A ceiling-hung robot's base has an opening at the back, through which its first motor is fitted. A housing is needed there for the wiring, closed by a lid that carries the connectors. Depths run back from the base's rear face, heights down from the ceiling.

- Base face: 132 mm wide, from 13.5 to 185.5 down. Four M5 threads at ±53 mm, 28 and 172 down. The seal takes 0.8 mm.
- The opening is 120 mm wide at most and must stay free: 120 mm from 38 to 158 down, and 88 mm from 19 to 38 down. The motor, 80 mm square, stands 12.5 mm out of it.
- An M4 earth screw holds a lug on the bare base face, 165 down and 32 mm right of the middle, seen from behind. It must be reached from inside the housing.
- Lid: 150 × 175 mm, from 12 to 187 down, its seal at depth 65. Eight M4 screws at ±69.5 mm, 18, 72, 127 and 181 down.
- The turning shoulder passes 200 mm down, and a lug on it 188 mm down as far as depth 13.
- A cable tug of 200 N acts 236 mm behind the base.
- IP54, with an M8 vent that no water stands on. Its head is 12 mm across flats and 4 mm high.
- 400 a year.

The housing has to widen from a 132 mm face to a 150 mm lid and stay tight. Folded sheet would need welded, leak-tested corners. A sand casting in A356 gives the shape in one piece, and 400 a year repay a pattern and core box but hardly a die.

Walls are about 4.5 mm at the lid. The tapered sides thicken to 6 mm toward the front wall, which is 6.7 mm. The sides run nearly straight for 28 mm from the lid, with draft, and then taper to the base face. The front wall is milled to leave 5.2 mm under the M5 heads, which are reached from inside through the lid opening. The cable tug makes 47 N·m. Up or down, over the 144 mm between upper and lower screws, that is 328 N, or 164 N a screw. Sideways is worse: over the 106 mm between left and right screws it is 445 N, or 223 N a screw, which an M5 bears easily.

Eight bosses of 11 mm take the lid's M4 threads. The vent sits in a spot-faced M8 hole in the underside, where water drips off. Its head reaches 189.5 mm down, 10 mm above the shoulder, and starts at depth 16, 3 mm behind the lug's path. A low rib with two small blind holes crosses the underside.

CAD program (CadQuery, mm):

```python
"""Rear box. The origin is on the base's turning axis, level with the ceiling; x points forward and z up. The base's rear face is at x = -100."""

import math
import cadquery as cq

DRAFT = math.tan(math.radians(1.2))
PITCH = {4: 0.7}


def rounded(x0, x1, y0, y1, r):
    return [(x1, y1, r), (x0, y1, r), (x0, y0, r), (x1, y0, r)]


def across(x):
    return cq.Workplane("YZ", origin=(x, 0, 0))


def outline(x, rim, inset=0, least=3):
    """An anticlockwise outline of square, rounded corners (y, z, r), moved inward by inset; corners keep the least radius."""
    arcs = []
    for (y0, z0, _), (y, z, r), (y1, z1, _) in zip([rim[-1], *rim[:-1]], rim, [*rim[1:], rim[0]]):
        before = cq.Vector(y - y0, z - z0).normalized()
        after = cq.Vector(y1 - y, z1 - z).normalized()
        turn = before.cross(after).z  # -1 is a hollow
        inward = after - before
        radius = max(r - inset, min(least, r)) if turn > 0 else r + inset
        tip = cq.Vector(y, z) + inward * (inset * turn)
        arcs.append((tip - before * radius, tip + inward * (radius * (1 - math.sqrt(0.5))), tip + after * radius))

    start, middle, end = arcs[0]
    path = across(x).moveTo(start.x, start.y).threePointArc(middle, end)
    for start, middle, end in arcs[1:]:
        path = path.lineTo(start.x, start.y).threePointArc(middle, end)
    return path.close().val()


def lofted(*sections):
    """Lofts through (x, rim, inset)."""
    return cq.Workplane(obj=cq.Solid.makeLoft([outline(*section) for section in sections], True))


STOCK = 1.5
BASE_H = 187
NECK_X = -100
NECK_HALF = 66
BOX_X = -165
BOX_KNEE = -137
BOX_HALF = 75
BOX_TOP = -12
BOX_RIB, BOX_RIB_H, BOX_RIB_HOLES, BREATHER = (-154, -140), 2, (-62, 0), (-123, 0)
BASE_EARTH_AT = (-32, -165)
WINDOW_CORNERS = [(60, -158, 4), (60, -38, 4), (44, -38, 6), (44, -19, 4), (-44, -19, 4), (-44, -38, 6),
                  (-60, -38, 4), (-60, -158, 4)]  # the base's opening, where the first motor goes in
EARTH_NOTCH = [(BASE_EARTH_AT[0] + y, z, 4) for y, z in ((-9, -158), (-9, -173), (9, -173), (9, -158))]  # bares the base for its earth lug
BOX_WINDOW = [*WINDOW_CORNERS, *EARTH_NOTCH]
BOX_SCREWS = [(k * 53, z) for k in (1, -1) for z in (-28, -172)]
BOX_RIM = rounded(-BOX_HALF, BOX_HALF, -BASE_H, BOX_TOP, 6)
NECK = rounded(-NECK_HALF, NECK_HALF, 1.5 - BASE_H, BOX_TOP - 1.5, 6)
LID_SCREWS = [(k * 69.5, z) for k in (1, -1) for z in (-18, -72, -127, -181)]
SQUEEZED = 0.8
WALL = 4.5


def box_sections(inset, front):
    return [(BOX_X, BOX_RIM, inset), (BOX_KNEE, BOX_RIM, inset + 0.6), (front, NECK, inset)]


def box_rib(*ends):
    """The rib across the box's underside, with its draft."""
    rim = rounded(7 - BOX_HALF, BOX_HALF - 7, -BASE_H - BOX_RIB_H, 4 - BASE_H, 1.5)
    return lofted(*[(x, rim, (x - BOX_RIB[0]) * DRAFT) for x in ends])


def rear_box_skin():
    behind_rib = (
        cq.Workplane("XY")
        .box(BOX_RIB[0] - BOX_X, 2 * BOX_HALF, 5, centered=(False, True, False))
        .translate((BOX_X, 0, -BASE_H - 5))
    )
    return lofted(*box_sections(0, NECK_X)).union(box_rib(BOX_X, BOX_RIB[1])).cut(behind_rib)


def rear_box_room():
    lid_bosses = across(BOX_X - STOCK).pushPoints(LID_SCREWS).circle(11 / 2).extrude(15 + STOCK)
    window = lofted((NECK_X - 10, BOX_WINDOW, 0), (NECK_X + 20, BOX_WINDOW, 0.6))
    return (
        lofted((BOX_X - 20, BOX_RIM, WALL + 0.5), *box_sections(WALL, NECK_X - 6 - STOCK))
        .cut(lid_bosses)
        .union(window)
    )


box = rear_box_skin().cut(rear_box_room())
box = box.cut(across(NECK_X - SQUEEZED).rect(2 * BOX_HALF + 10, 2 * BASE_H + 10).extrude(SQUEEZED))

# screw faces and screw holes
box = box.cut(across(NECK_X - 6 - STOCK).pushPoints(BOX_SCREWS).circle(12 / 2).extrude(STOCK))
box = box.cut(across(NECK_X - 6 - STOCK).pushPoints(BOX_SCREWS).circle(5.5 / 2).extrude(6 + STOCK - SQUEEZED))

# lid screws: M4, threaded 8.5 deep
box = box.cut(across(BOX_X).pushPoints(LID_SCREWS).circle((4 - PITCH[4]) / 2).extrude(8.5 + 3 * PITCH[4]))
box = box.cut(across(BOX_X).pushPoints(LID_SCREWS).circle(4 / 2).extrude(8.5))

# rib holes
box = box.cut(
    cq.Workplane("XY", origin=(0, 0, -BASE_H - BOX_RIB_H))
    .pushPoints([(sum(BOX_RIB) / 2, y) for y in BOX_RIB_HOLES])
    .circle(3 / 2)
    .extrude(2.5)
)

# breather face and breather
box = box.cut(cq.Workplane("XY", origin=(*BREATHER, -BASE_H)).circle(16 / 2).extrude(1.5))
box = box.cut(cq.Workplane("XY", origin=(*BREATHER, 1.5 - BASE_H)).circle(8 / 2).extrude(4.5))

result = box
```
